Behind a moving screwdriver head, a motor and belt need a lid that closes their top and rear, between two side plates 139 mm long and 85 mm high whose inner faces are 77.6 mm apart and whose upper rear corner is rounded to 16 mm. Measured from the side plates' lower front corner, the head's front cover ends 0.3 mm ahead with its top at 85 mm; a 3 mm thick arm, reaching up to 29 mm either side of the middle, sticks out to the rear at a height of 64 to 67 mm, and cables come in below it. Inside, 74 mm from the front, a guard on the arm rises to 82.6 mm and keeps fingers from the belt. The whole must lift off upward with the arm in place. A hose clip is held by an M4 screw 24 mm right of the middle and 40 mm from the front; the head moves at 500 mm/s, and two per machine make 600 a year.

The load is only a hose and the head's motion, and weight on a moving head costs speed. So I use 1.21 mm DC01, laser-cut, with one rounded corner. The side plates are welded on, and the hood is then coated.

The sheet is 77.6 mm wide, to lie between the plates. Its outer radius of 16 mm follows their corner, so the weld runs along one even edge.

The arm decides the rear. A closed wall could not be lifted past it, so an opening 66 mm wide runs from the lower edge up to 68 mm. It clears the arm by 1 mm above and 4 mm beside, and the cables use the same gap. Fingers could reach in there too, but the guard on the arm stops them before the belt; it ends 1.2 mm under the sheet. As the opening is symmetrical, it also suits a head whose arm leans the other way. A strip of 5.8 mm remains on each side and is stiffened by its side plate. The opening ends only 1 mm below the start of the bend, where a free edge would not follow the radius. So the laser leaves the waste in the opening on small tabs, which are cut and dressed after bending.

One 4.5 mm hole takes the clip's screw.

CAD program (build123d, mm):

```python
"""Motor hood. x = 0 is its middle and y runs to the rear; the side plates' lower front corner lies at y = 108, z = 210."""

from collections import namedtuple
from build123d import *

DOWN = (0, 0, -1)
UP = (0, 0, 1)
CUT = Mode.SUBTRACT
ON_BASE = (Align.CENTER, Align.CENTER, Align.MIN)
SKIN = 1.21
CLEARANCE = {3: 3.4, 4: 4.5, 5: 5.5, 6: 6.6, 8: 9}
CAP = "Cap screw"
DOME = "Button screw"
Fix = namedtuple("Fix", "points way d length grip head", defaults=[CAP])


def pair(half, middle=0):
    return (middle - half, middle + half)


HEAD_HALF = 40
HEAD_TOP = 295
HEAD_INSIDE = HEAD_HALF - SKIN
HOOD_Y = (108, 247)
HOOD_Z = 210
HOOD_R = 16
SPINE_Z = (-43, 268)
MOTOR_PLATE_T = 6
RETAINER_T = 3.04
ARM_TOP = SPINE_Z[1] + MOTOR_PLATE_T + RETAINER_T
HOSE_CLIP_T = 1.2
HOOD_CLIP_FIX = Fix([(HEAD_HALF - 16, HOOD_Y[0] + 40, HEAD_TOP)], UP, 4, 6, HOSE_CLIP_T, DOME)


def at(point, way=UP, x=None):
    """A place whose z points along way."""
    return Plane(point, x_dir=x, z_dir=way).location


def outline(corners):
    """A sketch through corners (u, v) or (u, v, radius)."""
    points = [c[:2] for c in corners]
    if sum(a[0] * b[1] - b[0] * a[1] for a, b in zip(points, points[1:] + points[:1])) < 0:
        points.reverse()
    with BuildSketch() as sketch:
        Polygon(*points, align=None)
        for u, v, radius in [c for c in corners if len(c) == 3 and c[2]]:
            fillet(sketch.vertices().sort_by_distance((u, v, 0))[0], radius)
    return sketch.sketch


def oblong(us, vs, radius=0):
    return [(us[0], vs[0], radius), (us[1], vs[0], radius), (us[1], vs[1], radius), (us[0], vs[1], radius)]


def prism(axis, corners, span, mode=Mode.ADD):
    """Extrudes an outline over a span of x (corners are y, z), y (x, z) or z (x, y)."""
    low, high = sorted(span)
    plane = {"x": Plane.YZ.offset(low), "y": Plane.XZ.offset(-high), "z": Plane.XY.offset(low)}[axis]
    extrude(plane * outline(corners), amount=high - low, dir=plane.z_dir, mode=mode)


def folded(axis, line, t, span, radius=None):
    """Sheet of thickness t on the left of a line of corners, bent to one inside radius (t if not given)."""
    radius = radius or t
    ways = [(Vector(b) - Vector(a)).normalized() for a, b in zip(line, line[1:])]
    near, far = [], []
    for point, a, b in zip(line, ways[:1] + ways, ways + ways[-1:]):
        across = Vector(-(a + b).Y, (a + b).X) * t / (1 + a.dot(b))
        turn = a.cross(b).Z
        radii = (0, 0) if abs(turn) < 1e-9 else (radius + t, radius) if turn > 0 else (radius, radius + t)
        near.append((*point, radii[0]))
        far.append((point[0] + across.X, point[1] + across.Y, radii[1]))
    prism(axis, near + far[::-1], span)


def rounds(points, way, d, length, mode=Mode.ADD):
    with Locations(*[at(p, way) for p in points]):
        Cylinder(d / 2, length, align=ON_BASE, mode=mode)


def drill(points, way, d, depth):
    rounds(points, way, d, depth, CUT)


rear = HOOD_Y[1]
with BuildPart() as hood:
    folded("x", [(rear, HOOD_Z), (rear, HEAD_TOP), (HOOD_Y[0], HEAD_TOP)], SKIN, pair(HEAD_INSIDE), HOOD_R - SKIN)
    prism("y", oblong(pair(33), (HOOD_Z - 5, ARM_TOP + 1), 2), (rear - 5, rear), CUT)  # the arm and the cables
    drill(HOOD_CLIP_FIX.points, DOWN, CLEARANCE[HOOD_CLIP_FIX.d], SKIN)

result = hood.part
```
